- One half of the clamp that holds the tail fin and tail foot on a helicopter's boom.
- Datum: the boom's axis, with x = 0 at the front bolts and y measured outward from the plane where the halves meet.
- The boom is a carbon tube 28 mm across with a 1.5 mm wall. It must not be crushed locally, or drilled on this side.
- The opposite half stops 0.6 mm short of the meeting plane.
- Four M3 bolts come through from the fin's side at x = 0 and 77 mm, 18 mm above and below the axis. Their ends reach y = 14 mm. Lock nuts are 4 mm high.
- The next part on the boom begins at x = 96 mm.
- A hard landing twists the clamp with about 2 N m.
- Outdoors, 0 to 35 °C; 30 a year.

To grip the tube, the two halves must never meet. This one also stops 0.6 mm short of the plane, which leaves 1.2 mm to pull up. Its half-round seat is 28 mm across and about 86 mm long, so the pinch is spread over the carbon wall.

With only 300 N in each bolt, friction holds 2 × 0.2 × 1,200 × 0.014 = 6.7 N m, against the 2 N m of a hard landing.

The bolts end at y = 14 mm, so the strips above and below the tube are cut down to y = 8.5 mm. A 4 mm nut then sits fully on its thread, over 7.9 mm of nylon. Over the tube the body keeps its full height, with 4 mm of wall at the crown. Between the bolt pairs the flanks draw in to 17 mm from the axis. PA12 printed from powder is kind to the carbon surface and needs no mould.

The part in build123d (millimetres):

```python
"""Tail clamp cap. Here x is counted along the boom, and the front bolts stand at x = 675."""

import math
from build123d import *

AFT = (1, 0, 0)
RIGHT = (0, 1, 0)
SIDES = (-1, 1)
BASE = (Align.CENTER, Align.CENTER, Align.MIN)
CUT = Mode.SUBTRACT
CLEAR = {2.2: 2.5, 2.5: 2.9, 3: 3.4, 4: 4.5}
BOOM_D = (25, 28)
FIN_Y = -18
FIN_OUTLINE = [(670, 30), (670, -21), (748, -99), (767.5, -82), (767.5, 30)]
FIN_SCREWS = [(x, z) for x in (675, 752) for z in (18, -18)]
FIN_NUT_Y = 8.5
BRACKET_X = 771


def facing(at, way, x=None):
    return Plane(tuple(at), x_dir=x, z_dir=tuple(way)).location


def at_y(spots, y):
    return [(x, y, z) for x, z in spots]


def both(half):
    """The whole outline from its half at +Y."""
    return [(x, -y) for x, y in half] + half[::-1]


def profile(points, radius=0, inner=0):
    """A polygon whose outside corners are rounded to radius, and its inside ones to inner."""
    turn = lambda a, b, c: (b[0] - a[0]) * (c[1] - b[1]) - (b[1] - a[1]) * (c[0] - b[0])
    if sum(turn((0, 0), a, b) for a, b in zip(points, points[1:] + points[:1])) < 0:
        points = points[::-1]
    with BuildSketch(mode=Mode.PRIVATE) as sketch:
        Polygon(*points, align=None)
        for r, sign in ((inner, -1), (radius, 1)):
            corners = [b for a, b, c in zip(points[-1:] + points, points, points[1:] + points[:1]) if sign * turn(a, b, c) > 0]
            if r and corners:
                fillet([v for v in sketch.vertices() if any(math.dist((v.X, v.Y), p) < 1e-6 for p in corners)], r)
    return sketch.sketch


def slab(points, y0, y1, radius=0, mode=Mode.ADD):
    """A side outline (x, z) from y0 to y1."""
    extrude(Plane.XZ.offset(-y0) * profile(points, radius), amount=y1 - y0, dir=RIGHT, mode=mode)


def block(x, y, z, mode=Mode.ADD):
    with Locations((min(x), min(y), min(z))):
        Box(abs(x[1] - x[0]), abs(y[1] - y[0]), abs(z[1] - z[0]), align=Align.MIN, mode=mode)


def boss(spots, way, d, length, mode=Mode.ADD):
    with Locations(*[facing(p, way) for p in spots]):
        Cylinder(d / 2, length, align=BASE, mode=mode)


def hole(spots, way, d, depth):
    boss(spots, way, d, depth, CUT)


def tail_clamp_half():
    (x0, z), (x1, _) = FIN_SCREWS[0], FIN_SCREWS[-1]
    half = [(x0 - 4.5, z + 4.5), (x0 + 5, z + 4.5), (x0 + 9, z - 1), (x1 - 9, z - 1), (x1 - 5, z + 4.5), (x1 + 5, z + 4.5)]
    with BuildPart() as clamp:
        slab(both(half), 0.6, -FIN_Y, 2)
        hole([(x0 - 10, 0, 0)], AFT, BOOM_D[1], 100)
        hole(at_y(FIN_SCREWS, 0), RIGHT, CLEAR[3], -FIN_Y)
    return clamp.part


with BuildPart() as cap:
    add(tail_clamp_half())
    for s in SIDES:
        block((FIN_OUTLINE[0][0], BRACKET_X), (FIN_NUT_Y, -FIN_Y), (s * BOOM_D[1] / 2, s * BOOM_D[1]), CUT)

result = cap.part
```
